A child turns a toy robot's head by the rim of this neck piece, which should give the fingers a grip. Datum is the middle of the collar of an upright pivot pin: z up, y to the rear. The pin is 4.8 mm with friction ribs of 4.93, reaches 7.9 mm up, and has a 6.0 mm collar, 0.8 mm high above the datum, and lips that open 7.1 mm up. The shoulder below ends at z = −0.1. The fork that carries the head stands wholly in front of y = 0 and above z = 8.1. It hangs on two like pins at x = ±8, z = 12, which point rearward from y = 0. The head weighs 60 g, about 25 mm ahead of the pivot. 50,000 a year.

This is a disc on an upright pin with two ears behind the fork. The disc is cut as a gear of 26 teeth, 28 mm across and 4.3 mm thick; nothing meshes with it, and the teeth are there for the fingers.

The pivot hole runs through a 9.6 mm hub that ends at z = 7.9, just under the fork. It is 4.85 mm, so the pin's ribs give the friction that holds the pose. Both ends are counterbored for collar and lips.

The head tips the neck by 0.06 × 9.81 × 25 = 15 N mm. The ears, 7.8 mm thick for the full length of their pins, take it, and a 1.5 mm web ties them together.

Acetal suits a hole that is turned again and again on a tight pin. The injection mould parts at the underside, except in the three tooth gaps below each ear: the ear's foot, at z = 2.9, overhangs them by up to 2.5 mm, so the lower half reaches up there to form them. A ring-shaped recess and a pocket under each ear keep the walls thin, and two slides form the ear holes.

The part in build123d (millimetres):

```python
"""Turntable."""

import functools
import math
from build123d import *

PITCH = 8.0
GAP = 0.1  # a piece ends this far inside the grid
WALL = 1.5
DRAFT = 0.6  # degrees
BEAM_W = 7.4
BEAM_T = 7.8
HOLE_D = 4.85
SEAT_D = 6.2  # counterbore for a pin's collar or lip
SEAT_H = 0.8
MODULE = 0.5
BACKLASH = 0.1  # of a module, on each gear
NECK_TEETH = 26
NECK_GEAR_H = 4.4
UP = (Align.CENTER, Align.CENTER, Align.MIN)
LEAN = math.tan(math.radians(DRAFT))


def sin(degrees):
    return math.sin(math.radians(degrees))


def cos(degrees):
    return math.cos(math.radians(degrees))


def polar(radius, degrees):
    return radius * cos(degrees), radius * sin(degrees)


def drafted(sketch, z0, z1, mode=Mode.ADD):
    """Extrudes a sketch drawn on XY from z0 to z1, narrowing by the draft on its way."""
    with BuildPart() as prism:
        extrude(sketch, abs(z1 - z0), dir=(0, 0, 1), taper=DRAFT)
        if z1 < z0:
            mirror(about=Plane.XY, mode=Mode.REPLACE)
    add(prism.part.moved(Location((0, 0, z0))), mode=mode)


def block(length, width, z0, z1, at=(0, 0), mode=Mode.ADD):
    with BuildSketch() as outline:
        with Locations(at):
            Rectangle(length, width)
    drafted(outline.sketch, z0, z1, mode)


def post(d, z0, z1, places=((0, 0),), mode=Mode.ADD, lean=LEAN):
    """Round posts or holes that are d across at z0 and narrow towards z1."""
    height = abs(z1 - z0)
    radii = (d / 2, d / 2 - height * lean)
    with Locations(*[(x, y, min(z0, z1)) for x, y in places]):
        Cone(*(radii if z1 > z0 else radii[::-1]), height, align=UP, mode=mode)


def pin_holes(places, thick=BEAM_T, plane=Plane.XY, lean=LEAN):
    """Pin holes through a wall that lies evenly about the plane, counterbored at both ends."""
    seat, out = thick / 2 - SEAT_H, thick / 2 + SEAT_H
    half = [(HOLE_D / 2 + seat * lean, seat), (SEAT_D / 2, seat), (SEAT_D / 2 + 2 * SEAT_H * lean, out), (0, out)]
    with BuildPart() as hole:
        turned([(r, -z) for r, z in half[::-1]] + [(HOLE_D / 2, 0)] + half)
    with Locations(*[plane.location * Location(place) for place in places]):
        add(hole.part, mode=Mode.SUBTRACT)


def turned(points, axis=Axis.Z, mode=Mode.ADD):
    with BuildSketch(Plane.XZ) as section:
        Polygon(*points, align=None)
    revolve(section.sketch, axis, mode=mode)


def gear_outline(teeth, module, shift=0.0):
    """20 degree involute teeth, the first on +x."""
    pitch = module * teeth / 2
    base, tip, root = pitch * cos(20), pitch + module * (1 + shift), pitch - module * (1.25 - shift)

    def involute(radius):
        angle = math.acos(min(base / radius, 1))
        return math.degrees(math.tan(angle) - angle)

    half = math.degrees((math.pi / 2 + 2 * shift * math.tan(math.radians(20)) - BACKLASH) / teeth) + involute(pitch)
    start = base if base > root + 0.4 * module else root
    flank = [(r, half - involute(r)) for r in (start, (start + tip) / 2, tip)]
    edges = []
    for k in range(teeth):
        rising, falling = ([polar(r, 360 * k / teeth + way * a) for r, a in flank] for way in (-1, 1))
        gap = [falling[0], polar(root, 360 * k / teeth + half), polar(root, 360 * (k + 1) / teeth - half), polar(start, 360 * (k + 1) / teeth - flank[0][1])]
        gap = gap if start > root else [gap[0], gap[-1]]
        edges += [Edge.make_three_point_arc(*rising), Edge.make_line(rising[-1], falling[-1]), Edge.make_three_point_arc(*falling[::-1]), *(Edge.make_line(a, b) for a, b in zip(gap, gap[1:]))]
    return Face(Wire(edges))


def spur(teeth, z0, z1, module=MODULE, shift=0.0):
    extrude(gear_outline(teeth, module, shift).moved(Location((0, 0, z0))), z1 - z0, dir=(0, 0, 1))


@functools.cache
def make_turntable():
    tip, ear_z = NECK_TEETH / 2 + 1, 1.5 * PITCH
    ears = [(-PITCH, PITCH / 2), (PITCH, PITCH / 2)]
    with BuildPart() as ear:
        block(BEAM_W + 0.4, BEAM_T, NECK_GEAR_H - WALL, ear_z + BEAM_T / 2)
        fillet(ear.edges().filter_by(Axis.Y).group_by(Axis.Z)[-1], 3.2)
        pin_holes([(0, ear_z)], plane=Plane.XZ)
    with BuildPart() as part:
        spur(NECK_TEETH, GAP, NECK_GEAR_H, 1)
        turned([(0, 0), (tip + 0.2, 0), (tip + 0.2, NECK_GEAR_H - 1.4), (tip - 1.6, NECK_GEAR_H), (0, NECK_GEAR_H)], mode=Mode.INTERSECT)
        post(9.6, NECK_GEAR_H, PITCH - GAP)
        with Locations(*ears):
            add(ear.part)
        block(PITCH + 0.6, WALL, NECK_GEAR_H, ear_z + 7, (0, PITCH / 2))
        with BuildSketch():
            Circle(tip - 3.6)
            Circle(4.2, mode=Mode.SUBTRACT)
        extrude(amount=NECK_GEAR_H - WALL, mode=Mode.SUBTRACT)
        for x, y in ears:
            block(3.8, 4.4, 0, PITCH, (0.94 * x, 0.9 * y), Mode.SUBTRACT)
        pin_holes([(0, 0)], plane=Plane.XY.offset(PITCH / 2))
    return part.part


result = make_turntable()
```
